We need a seal between a touch display and the front bezel of a laboratory instrument, so that wiped-on disinfectant stays out. Take the centre of the bezel's opening as datum.

- The opening is 225 x 145 mm with R1.6 corners, in a lip 2 mm thick.
- Behind the lip is a pocket of 236.6 x 154.6 mm, corners R3.5.
- The display module, 236 x 154 mm with R3.5 corners, sits in the pocket. Its front stops 1 mm behind the lip.
- Its touch glass, 223.4 x 143.4 mm, stands forward through the seal into the opening.

The seal must stay on the bezel while the display is fitted from behind, and must not press on the glass's edge. 200 a year.

The seal has to fill a 1 mm gap whatever the small errors of lip and module, so it should be soft and start thicker. I take 1.5 mm closed-cell EPDM foam, squeezed by a third; open cells would soak up the disinfectant. With an adhesive back it stays on the lip during assembly.

The outline repeats the module, 236 x 154 mm with R3.5 corners, and so drops into the pocket with 0.3 mm to spare all round. The window is 225.4 x 145.4 mm. That leaves 1 mm to the glass on every side while seal and module lie centred, and the foam's edge then hides 0.2 mm behind the edge of the bezel's opening. The frame that remains is 5.3 mm wide at the ends and 4.3 mm along the long sides.

The glass needs that 1 mm. Seal and module can each lie 0.3 mm off centre in the pocket, 0.6 mm together, which leaves 0.4 mm at the worst. With a window of 224.2 x 144.2 mm, only 0.4 mm clear when centred, the foam could press on the glass's edge by 0.2 mm.

It is a flat shape cut by laser from sheet, which needs no die for 200 pieces.

The model, in build123d:

```python
"""Screen gasket."""

from build123d import *

SCREEN = (225, 145)
LCD = (236, 154)
GASKET_T = 1.5

with BuildPart() as part:
    with BuildSketch():
        RectangleRounded(*LCD, 3.5)
        Rectangle(SCREEN[0] + 0.4, SCREEN[1] + 0.4, mode=Mode.SUBTRACT)  # 1 mm clear of the glass, as seal and module can shift by 0.6 together
    extrude(amount=-GASKET_T)

result = part.part
```
